Two springs per breaker pull its contacts open. Each acts on an M12 rod that only moves straight up and down, while the crank pin above it swings on an arc. Your part connects rod and pin.

The pin is 15.95 mm thick. Its crank is 85.5 mm long and swings 8.5° either side of level, so the pin rises 25.3 mm and wanders 85.5 x (1 - cos 8.5°) = 0.9 mm sideways, about evenly to both sides of the rod's axis. Along the pin there is 21.4 mm of room, between a crank plate and a clip. The crank's hub comes within 60.5 mm of the pin's centre on one side. Below the pin the way is free.

The rod pulls down with 900 N when open and 1,900 N when closed. The rod's length in the part must be adjustable and lockable by a nut. Allow for 10,000 operations at up to 1.7 m/s, greased, with some condensation. Quantity: 1,200 a year.

A round hole would force the rod to follow the pin's arc and bend. The eye therefore has a long hole, 16 mm high and 18 mm wide, which lets the pin move 1 mm to either side where it needs about half of that.

The price is that a round pin bears on a flat. At 1,900 N over 20 mm this gives 0.418 x √(1,900 x 210,000 / (20 x 8)) = 660 MPa, which would dent mild steel. That is why it is 42CrMo4. The block is milled from flat bar, as 1,200 a year pay for no forging die.

It is 20 mm thick, to fit the 21.4 mm of room, and 32 mm wide with a round nose. Beside the hole 7 mm remains on each side, so the pull is only 1,900 / (2 x 7 x 20) = 7 MPa.

The flat end lies 42 mm from the pin's centre. That gives 23 mm of M12 thread, a seat for the lock nut, and over 5 mm of steel between the drill hole's full width and the slot. The drill's point takes 3 mm of that, and leaves 2.7 mm.

CAD program (FreeCAD, mm):

```python
"""Opening eye. The origin is the pin's centre; x points down along the rod, y to the side, and z along the pin."""

import FreeCAD as App
import Part
from FreeCAD import Vector

EYE_THREADS = {12: 23, 16: 21}
PIN_D = 16
EYE = (32, 20, 42)
PITCH, CORE_DEEPER = {3: 0.5, 4: 0.7, 5: 0.8, 6: 1, 8: 1.25, 10: 1.5, 12: 1.75, 16: 2}, 3  # blind holes are drilled three pitches deeper


def core_size(d):
    return round(d - PITCH[d], 1)


def tap(d, place, way, depth):
    """A thread to a depth, with its core hole running on."""
    thread = Part.makeCylinder(d / 2, depth, place, way)
    core = Part.makeCylinder(core_size(d) / 2, depth + CORE_DEEPER * PITCH[d], place, way)
    return thread.fuse(core)


def eye_outline(z):
    wide, _, long = EYE
    r = wide / 2
    nose = Part.Arc(Vector(0, r, z), Vector(-r, 0, z), Vector(0, -r, z)).toShape()
    sides = Part.makePolygon([Vector(0, -r, z), Vector(long, -r, z), Vector(long, r, z), Vector(0, r, z)])
    return Part.Face(Part.Wire([nose] + sides.Edges))


def eye_slot(z):
    r = PIN_D / 2
    return Part.Face(Part.Wire([
        Part.Arc(Vector(r, 1, z), Vector(0, 1 + r, z), Vector(-r, 1, z)).toShape(),
        Part.LineSegment(Vector(-r, 1, z), Vector(-r, -1, z)).toShape(),
        Part.Arc(Vector(-r, -1, z), Vector(0, -1 - r, z), Vector(r, -1, z)).toShape(),
        Part.LineSegment(Vector(r, -1, z), Vector(r, 1, z)).toShape(),
    ]))


_, thick, long = EYE
d = 12

part = eye_outline(-thick / 2).extrude(Vector(0, 0, thick))
hole = eye_slot(-thick).extrude(Vector(0, 0, 2 * thick))
part = part.cut(hole)
part = part.cut(tap(d, Vector(long, 0, 0), Vector(-1, 0, 0), EYE_THREADS[d]))

result = part.removeSplitter()
Part.show(result)
```
